The rear half of the cover on a humanoid robot's left upper arm. Origin: the shoulder's centre; x to the robot's right, y forward, z up, with the arm hanging.

- It screws to the arm's metal link: M3 threads at x −18, y −20, z −143 and −176, facing back.
- The front half meets it at y 0. The shoulder's cover ends above it at z −120.
- Elbow axis: along x at z −255. The drive there is 82 across, from x −29 to 29.
- The forearm's fork runs outside, its inner faces at x ±34. A 34 mm hub on the −x side reaches in to the drive. Below, the fork sweeps past 56 mm from the axis.
- A 6 mm cable leaves on the +x side, round y −32, from z −222 to −257.
- Carries no load; painted blue; 30 a year.

Nothing loads this cover, and 30 a year don't pay for a mould, so it is printed in PA12 with a 2 mm wall and painted.

The fork decides the shape at the elbow. There the shell is 64 mm wide, 2 clear of each cheek, and it rounds off about 47 mm from the elbow's axis, well inside the fork's sweep. A floor closes its lower end.

A 44 mm window on the −x side lets the hub through with 5 mm all round. On the +x side an 82 mm window leaves the drive's back free. A notch widens that window upward and to the rear, so that the cable can move as the elbow bends.

Two 10 mm posts inside reach in to the link, and the M3 heads sit deep in them at y −34. The shell ends 0.2 short of the middle, which makes a 0.4 mm seam with the front half.

The part in FreeCAD (millimetres):

```python
"""Left triceps shell."""

import math
import FreeCAD as App
import Part
from FreeCAD import Vector

UPPER_ARM = 255
WALL = 2
SEAM = 0.4  # gap between neighbouring shells
UPPER_ARM_ROWS = [(-301, -32, 32, -11, 11, 5), (-291, -32, 32, -31, 31, 5), (-275, -32, 32, -43, 43, 5), (-255, -32, 32, -47, 47, 5), (-232, -32, 32, -44, 42, 5), (-206, -32, 32, -41, 31, 12), (-180, -39, 39, -42, 36, 26), (-150, -44, 44, -44, 43, 36), (-121, -45, 45, -45, 45, 41)]
CLEARANCE = {3: 3.4}
BUTTON_HEAD = {3: (5.7, 1.65)}  # ISO 7380
BOSS_D = 10  # screw bosses in the shells
X, Y = Vector(1, 0, 0), Vector(0, 1, 0)
FAR = 400  # longer than any piece is wide
SIDES = (1, -1)


def outline(points, radius):
    """A wire through points, each corner rounded."""
    edges, ends = [], []
    for k, corner in enumerate(points):
        back = (points[k - 1] - corner).normalize()
        on = (points[(k + 1) % len(points)] - corner).normalize()
        half = back.getAngle(on) / 2
        reach = radius / math.tan(half)
        middle = corner + (back + on).normalize() * (radius / math.sin(half) - radius)
        ends.append((corner + back * reach, middle, corner + on * reach))
    for k, (a, m, b) in enumerate(ends):
        edges.append(Part.Arc(a, m, b).toShape())
        edges.append(Part.LineSegment(b, ends[(k + 1) % len(ends)][0]).toShape())
    return Part.Wire(edges)


def oblong(z, x0, x1, y0, y1, radius):
    return outline([Vector(x0, y0, z), Vector(x1, y0, z), Vector(x1, y1, z), Vector(x0, y1, z)], radius)


def even(rows, count):
    """Rows at even steps, on curves that pass through the given ones and never overshoot them."""
    steps = [math.hypot(b[0] - a[0], max(abs(v - u) for u, v in zip(a[1:5], b[1:5]))) for a, b in zip(rows, rows[1:])]
    rates = [[(v - u) / h for u, v in zip(a, b)] for a, b, h in zip(rows, rows[1:], steps)]
    slopes = [rates[0], *([2 * p * q / (p + q) if p * q > 0 else 0 for p, q in zip(a, b)] for a, b in zip(rates, rates[1:])), rates[-1]]
    out = []
    for i in range(count):
        s, k = i * sum(steps) / (count - 1), 0
        while k < len(steps) - 1 and s > steps[k]:
            s, k = s - steps[k], k + 1
        t, h = s / steps[k], steps[k]
        out.append([(1 + 2 * t) * (1 - t) ** 2 * a + t * (1 - t) ** 2 * h * p + t * t * (3 - 2 * t) * b + t * t * (t - 1) * h * q for a, b, p, q in zip(rows[k], rows[k + 1], slopes[k], slopes[k + 1])])
    return out


def sunk(rows, wall, ends):
    """The rows of the room inside a wall; ends: how far the first and the last row move inward (negative leaves that end open)."""
    out = []
    for k, row in enumerate(rows):
        a, b = rows[max(k - 1, 0)], rows[min(k + 1, len(rows) - 1)]
        sides = [row[i] + (1 if i % 2 else -1) * wall * min(math.hypot(1, (b[i] - a[i]) / (b[0] - a[0])), 1.7) for i in range(1, 5)]
        out.append([row[0], *sides, *(min(max(r - wall, 1.5), (sides[1] - sides[0]) / 2 - 1, (sides[3] - sides[2]) / 2 - 1) for r in row[5:])])
    way = math.copysign(1, rows[-1][0] - rows[0][0])
    out[0][0] += way * ends[0]
    out[-1][0] -= way * ends[1]
    return out


def body(rows, wall=0, ends=(-1, -1)):
    """A solid lofted along z through rounded rectangles; with a wall, the room inside it."""
    rows = sunk(rows, wall, ends) if wall else rows
    return Part.makeLoft([oblong(*r) for r in even(rows, 2 * len(rows))], True, False, False, 8)


# M3 screws that hold the shell, 6 deep in the frame
size, length = 3, 20
grip = length - 6
UPPER_ARM_SCREWS = [Vector(18, -20 - grip, z) for z in (-143, -176)]

# Posts from the frame outward under each screw; taken out of the shell's room, they become part of its wall
bosses = [Part.makeCylinder(BOSS_D / 2, grip + 16, p + Y * grip, -Y) for p in UPPER_ARM_SCREWS]
room = body(UPPER_ARM_ROWS, WALL, (2.2, -1)).cut(bosses)

# What lies beyond the middle seam on that side
half_space = Part.makeBox(2 * FAR, FAR - SEAM / 2, 2 * FAR, Vector(-FAR, -FAR, -2 * FAR + 100))
right = body(UPPER_ARM_ROWS).common(half_space).cut(room)

# a sunk hole for each screw
head = BUTTON_HEAD[size][0] + 0.8
for p in UPPER_ARM_SCREWS:
    right = right.cut(Part.makeCylinder(head / 2, 16, p, -Y))
    right = right.cut(Part.makeCylinder(CLEARANCE[size] / 2, grip + 2, p - Y, Y))

# the forearm's cable leaves by the inner window
for s, r in zip(SIDES, (22, 41)):
    right = right.cut(Part.makeCylinder(r, FAR - 10, Vector(s * 10, 0, -UPPER_ARM), X * s))

corners = [(-10, -203), (-32, -206), (-38, -220), (-38, -245), (-10, -245)]
window = Part.Face(outline([Vector(-FAR, y, z) for y, z in corners], 4))
right = right.cut(window.extrude(X * (FAR - 21)))

left = right.mirror(Vector(0, 0, 0), X)

result = left
Part.show(result)
```
